To keep a valve's PTFE packing tight, this piece presses on a stack of disc springs with 1,180 N and must be adjustable from above while the valve stays in its gas line. All heights are over the line's axis: the barrel is threaded M16 x 1 from 12.5 to 20.5 mm, the springs end at 15 mm, where the top one bears with its inner edge at 6.2 mm diameter, a 5.95 mm stem turns through the middle, and the handle, which is taken off for adjusting, covers the place with a recess 14.5 mm wide that ends at 27 mm. The piece stays outside the gas, indoors at -40 to 70 °C; gas at a 52 bar proof test pushes back with 800 N, less than the springs' load, and production is 3,000 a year.

The bolt has to turn a wrench's pull into an even push on the springs, round a stem that passes through it. It is turned from 316 bar and passivated, and its hexagon is milled.

The lower end is flat, and the bore is 6.1 mm. That clears the 5.95 mm stem, yet stays inside the 6.2 mm circle where the top spring bears. A bore wider than that circle would let the spring's edge drop in.

The M16 x 1 thread has 3.8 mm at full diameter, all of it inside the barrel's thread. The fine pitch gives 1 mm of squeeze a turn, which suits springs that are pressed by only tenths of a millimetre. At 1,180 N the wrench needs roughly 0.2 x 16 mm x 1,180 N = 3.8 N·m.

The 12 mm hexagon measures 13.9 mm over its corners, so the handle's 14.5 mm recess turns round it freely. It is 5.8 mm tall and ends at 26 mm, 1 mm under the recess's roof.

CAD program (CadQuery, mm):

```python
"""Packing bolt. z = 0 is its lower end, 15 mm over the line's axis."""

import math

import cadquery as cq

PLUG_THREAD = 16
GLAND_BORE = 6.1
PLUG_NOSE, BOLT_H, BOLT_AF, BOLT_HEX_H = 14.6, 11, 12, 5.8

bolt_hex = (
    cq.Workplane("XY", origin=(0, 0, BOLT_H - BOLT_HEX_H))
    .polygon(6, BOLT_AF / math.cos(math.pi / 6))
    .extrude(BOLT_HEX_H)
)

result = (
    cq.Workplane("XY")
    .circle(PLUG_THREAD / 2)
    .extrude(BOLT_H - BOLT_HEX_H)
    .edges("%CIRCLE")
    .chamfer((PLUG_THREAD - PLUG_NOSE) / 2)
    .union(bolt_hex)
    .faces(">Z")
    .workplane()
    .hole(GLAND_BORE)
)
```
